Between knee and ankle, a small fighting humanoid needs a link that fits either leg.

From the middle of the knee axis, with x forward, y sideways and z up:
- Knee and ankle axes run along y, at z = 0 and z = -62.
- Each has two discs facing outward at y = ±19, 19 mm across, with four M2 holes on a 14 mm circle and a centre screw to be reached.
- Both servo cases lie between the discs, 24 mm thick with 3 mm corners. Each reaches 35 mm from its axis one way and 10 mm the other.
- The knee's long end points forward and 12° up at zero. The link swings 25° forward and 150° back from there.
- The ankle's long end points back, and swings ±75°.
- A lead clip sits on the outer side at z = -31. It needs two 2.2 mm holes at x = ±5.
- Stall torque is 1.2 N m, carried by one disc at each joint.
- 1,000 a year.

Two side cheeks must carry the discs, and something must tie them without meeting either case. A channel does this in one piece: 1.2 mm 5052-H32, laser cut, with two bends.

The web goes in front, its outer face at x = 11.2, between z = -16 and -41. With the knee 25° forward, the underside of the case comes down to about z = -15 there, so the web's top edge clears it by about 1 mm. Its lower edge stays 21 mm above the ankle, where the rising case leans away to the rear.

Each cheek ends in eyes of 10 mm radius with an 8.5 mm opening for the centre screw. A hollow in the rear edge leaves about 16 mm of cheek below the knee. One cheek takes the whole stall torque there: 1200/(1.2 x 16²/6) = 23 MPa, which is low for this sheet. Both cheeks have the clip's holes, so one part serves left and right.

The part in CadQuery (millimetres):

```python
"""Shin. Origin: the knee."""

import math
import cadquery as cq

T = 1.2  # sheet thickness
BEND_R = 1.2  # inside
BEND = T + BEND_R  # from an outer face to the start of its bend
M2_CLEAR = 2.2
SPAN = 38
HALF, OUTER = SPAN / 2, SPAN / 2 + T
PCD_R = 7
EYE_HOLE = 8.5
SHIN_EYE_R = 10
FOUR = (0, 90, 180, 270)
SHIN = 62
SHIN_FRONT, SHIN_WEB, CLIP_Z, CLIP_X = 11.2, (-41, -16), -31, 5


def profile(plane, *corners):
    """A face bounded like a belt round pulleys, anticlockwise: (x, y) is a corner, (x, y, r) a round about that centre, hollow if r < 0."""
    rounds = [(cq.Vector(c[0], c[1]), c[2] if len(c) > 2 else 0) for c in corners]
    runs = []
    for (a, ra), (b, rb) in zip(rounds, rounds[1:] + rounds[:1]):
        straight = math.sqrt(round((b - a).Length ** 2 - (rb - ra) ** 2, 9))
        heading = math.atan2((b - a).y, (b - a).x) - math.atan2(rb - ra, straight)
        left = cq.Vector(-math.sin(heading), math.cos(heading))
        runs.append((a - left * ra, b - left * rb))
    outline = plane.moveTo(runs[0][0].x, runs[0][0].y)
    for (_, end), (after, _) in zip(runs, runs[1:] + runs[:1]):
        outline = outline.lineTo(end.x, end.y)
        if (after - end).Length > 1e-6:
            outline = outline.tangentArcPoint((after.x, after.y), relative=False)
    return outline.close()


def on_circle(angles, centre=(0, 0)):
    return [(centre[0] + PCD_R * math.cos(math.radians(a)), centre[1] + PCD_R * math.sin(math.radians(a))) for a in angles]


edge = SHIN_FRONT - BEND
eyes = [(0, 0), (0, -SHIN)]

cheek = (
    profile(
        cq.Workplane("XZ", origin=(0, OUTER, 0)),
        (0, 0, SHIN_EYE_R),
        (-19.5, -12.5, -12),
        (0.5, -36.5, 15),
        (0, -SHIN, SHIN_EYE_R),
        (edge, SHIN_WEB[0]),
        (edge, SHIN_WEB[1]),
    )
    # The opening and the screw holes for a servo's disc
    .pushPoints(eyes)
    .circle(EYE_HOLE / 2)
    .pushPoints([p for c in eyes for p in on_circle(FOUR, c)])
    .circle(M2_CLEAR / 2)
    .pushPoints([(-CLIP_X, CLIP_Z), (CLIP_X, CLIP_Z)])  # for the clip's peg and screw
    .circle(M2_CLEAR / 2)
    .extrude(T)
)

web = (
    cq.Workplane("XY", origin=(0, 0, SHIN_WEB[0]))
    .moveTo(edge, -OUTER)
    .radiusArc((SHIN_FRONT, BEND - OUTER), -BEND)
    .lineTo(SHIN_FRONT, OUTER - BEND)
    .radiusArc((edge, OUTER), -BEND)
    .lineTo(edge, HALF)
    .radiusArc((SHIN_FRONT - T, HALF - BEND_R), BEND_R)
    .lineTo(SHIN_FRONT - T, BEND_R - HALF)
    .radiusArc((edge, -HALF), BEND_R)
    .close()
    .extrude(SHIN_WEB[1] - SHIN_WEB[0])
)

result = web.union(cheek).union(cheek.mirror("XZ"))
```
